Under the feed wagon hangs a slanted blade that pushes loose feed aside. It has two legs, and each needs a cross member between the wagon's side walls. Two per wagon, 120 a year; one design for both places would be welcome.

The walls' inner faces are 980 mm apart. Heights count from their lower edge, which is 540 mm above the floor. Sheet-metal pans hang 64 mm above that edge. Each leg bolts flat against a vertical face with two M10 bolts, 34 mm up. Left of the wagon's centre, as seen from in front of it, the front leg's bolts are at 72 and 115 mm, the rear leg's at 331 and 374 mm. The two members stand 370 mm apart.

If the blade jams, the drive pushes with up to 1.9 kN about 100 mm above the floor. Wet feed and manure splash everything here.

The jammed blade pulls 474 mm below the bolts. Since the blade joins both legs, the two members resist this mainly as a pair, one pushed up and one pulled down: 1,900 × 474 / 370 = 2.4 kN each.

An equal angle 60 × 60 × 6 gives the vertical face for the bolts and a horizontal leg for stiffness. With the front leg near mid-span, and the ends taken as hinged, the moment is 575 N m; over 5.29 cm³ that is 109 MPa. The push itself, shared by both, adds about 42 MPa, still well below the yield of S235. At 60 mm high it passes 4 mm under the pans.

It is sawn square to 980 mm and welded between the walls. All four 11 mm holes are drilled in every piece, so the same bearer serves front and rear and cannot be mixed up; two holes stay empty. It is painted with the body after welding.

The model, in CadQuery:

```python
"""Pusher bearer.

x runs up from the walls' lower edge, y forward from the face that the legs bolt to, z from the wagon's centre to the right, as seen from in front of the wagon.
"""

import math
import cadquery as cq

WALL_X = 490
SILL_Z = 540
CLEAR = {3: 3.2, 4: 4.5, 5: 5.5, 6: 6.6, 8: 9, 10: 11, 12: 13.5, 16: 17.5}
PUSHER_AT = (190, 500)
PUSHER_ANGLE = math.radians(35)
PUSHER_BEARER, PUSHER_YS = (60, 60, 6), (1000, 1370)
LEG_BOLTS = (45, 88)
LEG_BOLT_Z = 574


def angle_section(w, h, wall):
    return [(0, 0), (w, 0), (w, wall), (wall, wall), (wall, h), (0, h)]


def pusher_x(y):
    """How far right of the wagon's centre the blade's back lies, at y behind the wagon's nose."""
    return PUSHER_AT[0] - (y - PUSHER_AT[1]) * math.tan(PUSHER_ANGLE)


w, h, wall = PUSHER_BEARER

bearer = (
    cq.Workplane("XY")
    .polyline(angle_section(w, h, wall))
    .close()
    .extrude(WALL_X, both=True)
    .copyWorkplane(cq.Workplane("XZ"))
    .pushPoints([(LEG_BOLT_Z - SILL_Z, pusher_x(y) + x) for y in PUSHER_YS for x in LEG_BOLTS])
    .hole(CLEAR[10], wall)
)

result = bearer
```
